This link joins a robot's shoulder to its elbow, on the right-hand side. Datum: the shoulder axis in the robot's middle plane; x forward, y left, z up.

- Shoulder reducer: face at y = −120, pilot 90, M16 threads: twelve on a 230 circle, six on 120. Torque 5.7 kN m, peak 14.
- Elbow reducer: z = 1,150, face at y = −225, pilot 130, fourteen M16 on 180. Peak 12 kN m.
- Counterbalance rod: eye up to 34 wide on a 40 mm pin at x = −220, y = −235, z = −10; pulls up to 53 kN.
- End-stop buffers strike it 224 mm from the shoulder axis and 212 from the elbow axis.
- A 33 mm cable bundle comes in from outside at the shoulder, where it swings, runs inside to the elbow, and must be reachable at both.
- Two hose-tube clamps, each on two M8 116 apart: y = −407, z = 193 and 871.
- Each reducer is clocked by an 8 mm dowel straight ahead of its axis, on the 230 and the 180 circle.
- Mastering: an M8 gauge cartridge goes through the shoulder's stop dog and points at the reducer's case. The elbow's rim carries a gauge plate and a sighting plate 172 mm from the axis, each on two M6 48 apart; two 5 mm pins 24 apart locate the gauge plate.
- A flat cover on four M6 goes over each access opening and leaves the cables their way: past the shoulder's cover, through a window in the elbow's. An M8 earth screw sits inside the elbow.
- Four spare M12 bosses on the outer face, y = −422: x = ±76, z = 446 and 597.
- 1,000 a year.

Two offset flanges, a lug and an inside cable way call for a hollow casting. I choose ductile iron, sand cast lying flat with one core from shoulder to elbow and a small one for the gap in the rod lug, then machined from both sides and, for the mastering gauges, on the rim.

The beam has 13 mm walls and narrows to about 254 mm at its waist. As a box it has some 7 × 10⁵ mm³ of section modulus, so 25 kN m, from the drive's peak and the rod's pull together, gives about 36 MPa: stiffness and castability set the wall, not strength. The flanges are 32 mm thick under the M16 screws.

The shoulder's outside is scooped out, so that the cables can swing there. Ahead of x = 162 the brow over this scoop meets the hub in a 30 mm radius, since the load crowds together at that corner. Behind that the shoulder's cover leaves no room for it: the corner is drawn sharp there, and the pattern must give it a 5 mm fillet. The rod lug has two ears 44 mm apart, 5 mm clear of the eye on each side. They are bored 50 and 48, so that a bush for the inner ear passes through the outer one. A stepped pin then follows from outside, 50 mm thick in the outer ear and 40 in the rod's eye and the bush. Cast dogs meet the buffers, and wide openings at both ends give access to the cables.

The part in CadQuery (millimetres):

```python
"""Link arm."""

import math
import cadquery as cq

X, Y, Z = cq.Vector(1, 0, 0), cq.Vector(0, 1, 0), cq.Vector(0, 0, 1)
LINK_L = 1150
STOCK = 4  # left on a cast face that is machined
LEAD_IN = 0.8
PITCH = {6: 1, 8: 1.25, 12: 1.75}
CLEAR = {16: 17.5}
COUNTERBORE = {16: 26}
CENTRE = ((0, 0),)

A2_FLANGE_D, A2_CARRIER_FACE = 396, 62
CARRIER_THREAD = 16
A2_PILOT_D, A2_CARRIER_CIRCLE = 90, 230
A2_CARRIER_ROWS = ((230, range(189, 388, 18)), (120, range(30, 181, 30)))  # the upper six stand further in, where a driver passes under the link arm's brow
A3_PILOT_D, A3_CARRIER_CIRCLE = 130, 180
PILOT_L = 4
GAUGE_REACH = 30
GAUGE_GAP = 1.5
GAUGE_PLATE_PINS = ((-12, 0), (12, 0))
CHEEK_Y = -58
BALANCER_Y = -235
A2_DOG = -66
LINK_WALL, LINK_PARTING, LINK_HUB_R, LINK_TOP_R = 13, -255, 201, 170
LINK_WIDTHS = ((0, 204), (200, 186), (415, 146), (620, 128), (810, 127), (970, 143), (LINK_L, LINK_TOP_R))  # z, half width
LINK_ROWS = ((-220, -262, 10, -100, 4), (0, -338, 50, -132, 10), (220, -396, 66, -160, 50), (440, -418, 72, -182, 84), (660, -420, 76, -196, 96),
             (880, -392, 56, -208, 70), (1100, -338, 12, -226, 8), (1330, -276, 4, -236, 4))
SHOULDER_FACE, ELBOW_FACE = CHEEK_Y - A2_CARRIER_FACE, -225
RECESS_Y, HUB_T = -215, 32
RECESS_EDGE = ((-165, -36), (-84, 56), (30, 94), (130, 76), (215, 22))  # the brow over the shoulder's recess
BROW_BLEND, BROW_BLEND_X = 30, 162  # ahead of the shoulder's cover the brow runs into the hub in a radius
EYE_X, EYE_Z, EYE_R, EYE_FACE = -220, -10, 60, -310
EYE_BORES, EYE_DEPTH, EYE_CIRCLE = (50, 48), 134, 66  # in the outer and the inner ear
LINK_BOSSES, LINK_BOSS_Y = [(x, z) for x in (-76, 76) for z in (446, 597)], -422
LINK_CLAMPS, LINK_CLAMP_Y = (193, 871), -407
ELBOW_COVER_Y, ELBOW_COVER_TILT, ELBOW_COVER_D = -319, 15, 256
A3_BUFFER_R = 212
A3_BUFFER_Y = -152
A3_DOG = -100


def on(origin, normal):
    """A work plane that looks along normal."""
    return cq.Plane(cq.Vector(origin), X, cq.Vector(normal))


def side(y, x=0, z=0):
    """The plane at y, seen from the link arm's side: its points are (x, z)."""
    return on((x, y, z), -Y)


def level(z, x=0, y=0):
    return on((x, y, z), Z)


def polar(r, angle):
    return (r * math.cos(math.radians(angle)), r * math.sin(math.radians(angle)))


def radial(r, angle, y, z=0):
    """A plane that looks outward at a radius about the cross axis at z."""
    c, s = polar(1, angle)
    return cq.Plane(cq.Vector(r * c, y, z + r * s), cq.Vector(s, 0, -c), cq.Vector(c, 0, s))


def ring(count, circle):
    """Points on a pitch circle, half a step off the x axis."""
    return [polar(circle / 2, 180 / count + 360 * k / count) for k in range(count)]


def swung(points, angle):
    c, s = polar(1, angle)
    return [(x * c - y * s, x * s + y * c) for x, y in points]


def mirrored(half):
    """A whole outline from its half over the x axis."""
    return [*((x, -y) for x, y in half), *((x, y) for x, y in reversed(half) if y)]


def outline(points, radius=0):
    """A closed polygon; a point's third number, or radius, rounds its corner."""
    wire = cq.Wire.makePolygon([cq.Vector(*p[:2]) for p in points], close=True)
    for p in points:
        r = p[2] if len(p) > 2 else radius
        if r:
            corner = min(wire.Vertices(), key=lambda v: (v.Center() - cq.Vector(*p[:2])).Length)
            wire = wire.fillet2D(r, [corner])
    return wire


def oblong(length, width, radius=0, at=(0, 0)):
    x, y = at
    return outline([(x + i * length / 2, y + j * width / 2) for i, j in ((-1, -1), (1, -1), (1, 1), (-1, 1))], radius)


def prism(wire, plane, height):
    return cq.Workplane(plane).newObject([wire.moved(cq.Location(plane))]).toPending().extrude(height)


def spun(profile, plane):
    """Revolves a profile of (radius, height) about the plane's normal."""
    section = cq.Plane(plane.origin, plane.xDir, -plane.yDir)
    return cq.Workplane(section).polyline(profile).close().revolve(360, (0, 0, 0), (0, 1, 0))


def drum(d, z0, z1, plane):
    return spun([(0, z0), (d / 2, z0), (d / 2, z1), (0, z1)], plane)


def boss(plane, d, depth, slope=0.08):
    """A cast boss that ends on the plane, with stock for facing."""
    return spun([(0, -depth), (d / 2 + slope * (depth + STOCK), -depth), (d / 2, STOCK), (0, STOCK)], plane)


def stacked(*layers):
    """A ruled loft through (plane, outline) layers."""
    return cq.Workplane(obj=cq.Solid.makeLoft([wire.moved(cq.Location(plane)) for plane, wire in layers], True))


def cutters(plane, points, profile):
    """Round tools of a (radius, height) profile at points of a plane."""
    tool = spun(profile, level(0)).val()
    return [tool.moved(cq.Location(plane) * cq.Location(cq.Vector(*p))) for p in points]


def drill_point(radius, z):
    return [(radius, z), (0, z - radius / math.tan(math.radians(59)))]


def sunk(plane, points, d, rise, floor=0):
    """A counterbore or spot face with its floor on the plane."""
    return cutters(plane, points, [(0, floor), (d / 2, floor), (d / 2, rise), (0, rise)])


def faced(plane, d, rise=STOCK + 1):
    return sunk(plane, CENTRE, d, rise)


def skimmed(plane, path, d=50, rise=STOCK + 1):
    (x0, y0), (x1, y1) = path
    angle = math.degrees(math.atan2(y1 - y0, x1 - x0))
    return [cq.Workplane(plane).center((x0 + x1) / 2, (y0 + y1) / 2)
            .slot2D(math.hypot(x1 - x0, y1 - y0) + d, d, angle).extrude(rise).val()]


def seat(plane, d, depth):
    """An H7 bore with a lead-in."""
    r = d / 2
    return cutters(plane, CENTRE, [(0, 0), (r + LEAD_IN, 0), (r, -LEAD_IN), (r, -depth), (0, -depth)])


def drilled(plane, points, d, depth):
    return cutters(plane, points, [(0, 0), (d / 2, 0), *drill_point(d / 2, -depth)])


def reamed(plane, points, d, depth):
    r = d / 2
    return cutters(plane, points, [(0, 0), (r, 0), (r, -depth), (r - 0.1, -depth), *drill_point(r - 0.1, -depth - 2)])


def tapped(plane, points, d, depth):
    pitch = PITCH[d]
    core_r = round(d - pitch + 0.01, 1) / 2
    return cutters(plane, points, [(0, 0), (d / 2, 0), (d / 2, -depth), (core_r, -depth), *drill_point(core_r, -depth - 3 * pitch)])


def carrier_seat(plane, screws, circle, pilot_d, face_d, grip, rise=STOCK + 1, deep=False):
    """Face, pilot, screw holes and dowel hole of a flange that is screwed to a reducer's carrier; a back that lies deep is spot-faced through the holes."""
    points = [(x, -y) for x, y in screws]
    back = on(plane.origin - plane.zDir * grip, -plane.zDir)
    head_d = COUNTERBORE[CARRIER_THREAD]
    return [*faced(plane, face_d, rise), *seat(plane, pilot_d, PILOT_L + 1), *reamed(plane, [(circle / 2, 0)], 8, 11),
            *drilled(plane, points, CLEAR[CARRIER_THREAD], grip + STOCK),
            *(sunk(plane, points, head_d, -grip, -(grip + STOCK + 1)) if deep else sunk(back, screws, head_d, STOCK + 1))]


A2_CARRIER_SCREWS = [polar(circle / 2, a) for circle, angles in A2_CARRIER_ROWS for a in angles]
A3_CARRIER_SCREWS = ring(14, A3_CARRIER_CIRCLE)
NOTCH_SCREWS = ((-24, 0), (24, 0))
SHOULDER_SEAT, ELBOW_SEAT = on(Y * SHOULDER_FACE, Y), on((0, ELBOW_FACE, LINK_L), Y)
SHOULDER_LID = side(RECESS_Y)
ELBOW_LID = on((0, ELBOW_COVER_Y, LINK_L), (0, *polar(1, 180 - ELBOW_COVER_TILT)))
SHOULDER_LID_SCREWS, ELBOW_LID_SCREWS = [polar(146, a) for a in (5, -50, -105, -152)], ring(4, 236)
EYE_SEAT = side(EYE_FACE, EYE_X, EYE_Z)
CLAMP_HOLES = ((-58, 0), (58, 0))
NOTCH_R, NOTCH_ANGLES = LINK_TOP_R + 2, (52, 132)
A3_NOTCHES = [radial(NOTCH_R, a, LINK_PARTING + 4, LINK_L) for a in NOTCH_ANGLES]
A2_GAUGE_Y, A2_GAUGE_R = -84, A2_FLANGE_D / 2 + GAUGE_GAP + GAUGE_REACH
A2_GAUGE = radial(A2_GAUGE_R, A2_DOG, A2_GAUGE_Y)  # through the stop dog, at the reducer's case
LINK_EARTH = side(ELBOW_FACE - HUB_T, -50, LINK_L + 10)


def link_rim_cuts():
    cuts = [
        *drilled(A3_NOTCHES[0], GAUGE_PLATE_PINS, 5, 6),
        *tapped(ELBOW_LID, ELBOW_LID_SCREWS, 6, 12), *tapped(A2_GAUGE, CENTRE, 8, 35),
    ]
    for plane in A3_NOTCHES:
        cuts += tapped(plane, NOTCH_SCREWS, 6, 9)
    return cuts


def link_cuts():
    cuts = [
        *carrier_seat(SHOULDER_SEAT, A2_CARRIER_SCREWS, A2_CARRIER_CIRCLE, A2_PILOT_D, 2 * LINK_HUB_R - 5, HUB_T, deep=True),
        *carrier_seat(ELBOW_SEAT, A3_CARRIER_SCREWS, A3_CARRIER_CIRCLE, A3_PILOT_D, 2 * LINK_TOP_R, HUB_T, 12),
        *faced(EYE_SEAT, 84, 16), *seat(EYE_SEAT, EYE_BORES[0], 58), *seat(EYE_SEAT, EYE_BORES[1], EYE_DEPTH), *tapped(EYE_SEAT, ring(4, EYE_CIRCLE), 6, 13),
        *skimmed(on(Y * (A2_GAUGE_Y - 12), Y), swung([(A2_GAUGE_R + 11, -40), (A2_GAUGE_R + 11, 40)], -A2_DOG), 22, 26),
        *sunk(side(LINK_BOSS_Y), LINK_BOSSES, 40, STOCK + 1), *tapped(side(LINK_BOSS_Y), LINK_BOSSES, 12, 12),
        *tapped(SHOULDER_LID, SHOULDER_LID_SCREWS, 6, 12), *sunk(LINK_EARTH, [(9, 0)], 44, STOCK + 1), *tapped(LINK_EARTH, CENTRE, 8, 14),
    ]
    for z in LINK_CLAMPS:
        cuts += skimmed(side(LINK_CLAMP_Y, 0, z), [(-110, 0), (80, 0)])
        cuts += tapped(side(LINK_CLAMP_Y, 0, z), CLAMP_HOLES, 8, 14)
    for a in NOTCH_ANGLES:
        cuts += skimmed(side(LINK_PARTING + 20, 0, LINK_L), swung([(NOTCH_R + 11, -54), (NOTCH_R + 11, 54)], a), 22, 36)
    return cuts


def link_outline(inset):
    edge = [(half - inset, z) for z, half in LINK_WIDTHS]
    profile = cq.Workplane()
    for s in (1, -1):
        profile = profile.spline([(s * x, z) for x, z in edge], tangents=[(0, 1), (0, 1)])
    for (r, z), s in ((edge[0], -1), (edge[-1], 1)):
        profile = profile.moveTo(r, z).threePointArc((0, z + s * r), (-r, z))
    return profile.wire().val()


def link_beam(wall=0):
    """The waisted beam: its flanks lean in from the parting, its two faces are crowned."""
    sections = []
    for z, outer, outer_fall, inner, inner_fall in LINK_ROWS:
        a, b = [[cq.Vector(x, y + fall * bool(x), z) for x in (-250, 0, 250)] for y, fall in ((outer + wall, outer_fall), (inner - wall, -inner_fall))]
        sections.append(cq.Wire.assembleEdges([
            cq.Edge.makeThreePointArc(*a), cq.Edge.makeLine(a[2], b[2]), cq.Edge.makeThreePointArc(*b[::-1]), cq.Edge.makeLine(b[0], a[0]),
        ]))
    beam = stacked(*((side(y), link_outline(wall + inset)) for y, inset in ((-430, 36), (LINK_PARTING, 0), (SHOULDER_FACE - 6, 5))))
    return beam.intersect(cq.Workplane(obj=cq.Solid.makeLoft(sections)))


def link_recess(grow=0):
    """The scoop under the brow, where the cable conduit swings."""
    return (
        cq.Workplane(side(RECESS_Y + grow))
        .spline([(x, z + grow) for x, z in RECESS_EDGE])
        .lineTo(215, -230)
        .lineTo(-215, -230)
        .lineTo(-215, RECESS_EDGE[0][1] + grow)
        .close()
        .extrude(240)
    )


def link_skin():
    recess = link_recess()
    behind = cq.Workplane(origin=(BROW_BLEND_X - 250, RECESS_Y, 0)).box(500, 1000, 1000)
    scoop = recess.edges("%BSPLINE").edges(">Y").fillet(BROW_BLEND).union(recess.intersect(behind))
    # the bevel round the hub's lower rim
    bevel = spun([(172, 0), (230, -26), (230, 10), (172, 10)], side(RECESS_Y)).intersect(
        prism(outline([(-240, -240), (240, -240), (240, -10), (-240, -80)]), side(-150), 100))
    skin = (
        link_beam()
        .cut(scoop)
        .cut(bevel)
        .union(boss(SHOULDER_SEAT, 2 * LINK_HUB_R - 8, 50, 0.03))
        .union(boss(ELBOW_SEAT, 2 * LINK_TOP_R - 10, 26, 0.04))
    )

    def lug(less):
        return outline([(-150, EYE_Z - EYE_R + less), (-150, 190 - 3 * less), (EYE_X - 96 + 1.6 * less, EYE_Z - EYE_R + less, EYE_R - less - 7)])

    skin = skin.union(stacked(*((side(y), lug(less)) for y, less in ((EYE_FACE - STOCK, 6), (LINK_PARTING, 0), (-165, 4)))))

    def dog(radius, angle, spread, more):
        return outline([polar(radius + i * (14 + more), angle + j * (spread + more / 3)) for i, j in ((-1, -1), (1, -1), (1, 1), (-1, 1))], 4)

    for z, radius, angle, spread, y0, y1 in ((0, 218, A2_DOG, 7.5, -200, -71), (LINK_L, A3_BUFFER_R, A3_DOG, 10, -232, A3_BUFFER_Y - 8)):
        skin = skin.union(stacked((side(y0, 0, z), dog(radius, angle, spread, 6)), (side(y1, 0, z), dog(radius, angle, spread, 0))))

    def root(less):
        return outline(swung(mirrored([(180, 28 - less), (214, 28 - less)]), A2_DOG))

    skin = skin.union(stacked((side(-190), root(0)), (side(SHOULDER_FACE - 3), root(3))))

    def pad(angle, less):
        return outline(swung(mirrored([(160, 39 - less), (NOTCH_R + 3 - less, 38 - less)]), angle))

    for a in NOTCH_ANGLES:
        skin = skin.union(stacked(*((side(LINK_PARTING + y, 0, LINK_L), pad(a, less)) for y, less in ((-10, 0.6), (0, 0), (18, 0.8)))))
    for x, z in LINK_BOSSES:
        skin = skin.union(boss(side(LINK_BOSS_Y, x, z), 32, 22))
    for z in LINK_CLAMPS:
        skin = skin.union(stacked((side(LINK_CLAMP_Y + 32, 0, z), oblong(158, 44, 20)), (side(LINK_CLAMP_Y - STOCK, 0, z), oblong(150, 36, 16))))
    return skin


def link_rooms():
    """The hollow from the shoulder's mouth to the elbow's, and the gap between the rod eye's two ears."""
    room = (
        link_beam(LINK_WALL)
        .cut(link_recess(LINK_WALL + 6))
        .cut(drum(440, -HUB_T - STOCK, 30, SHOULDER_SEAT))
        .cut(drum(350, -HUB_T - STOCK, 40, ELBOW_SEAT))
        .cut(drum(ELBOW_COVER_D + 20, -16, 30, ELBOW_LID))
        .union(drum(266, -SHOULDER_FACE + HUB_T + STOCK, -RECESS_Y, side(0)))
        .union(drum(214, -ELBOW_FACE + HUB_T + STOCK, 380, side(0, 0, LINK_L)))
        .union(drum(60, -60, 24, SHOULDER_SEAT))
        .union(drum(60, -60, 24, ELBOW_SEAT))
        .union(drum(ELBOW_COVER_D + 4, 0, 24, ELBOW_LID))
        .union(prism(oblong(68, 120, 30, (0, LINK_L - 100)), side(-280), 110))
        .union(prism(outline([(-133, -339, 40), (133, -339, 40), (133, -205, 20), (-133, -205, 20)]), level(-20), 160))
    )
    gap = prism(outline([(-330, -90), (-166, -90), (-166, 30), (-200, 70), (-215, 180), (-330, 180)]), side(BALANCER_Y + 22), 44)
    return room, gap


link = link_skin()
for room in link_rooms():
    link = link.cut(room)

result = cq.Workplane(obj=link.val().cut(*link_cuts(), *link_rim_cuts())).clean()
```
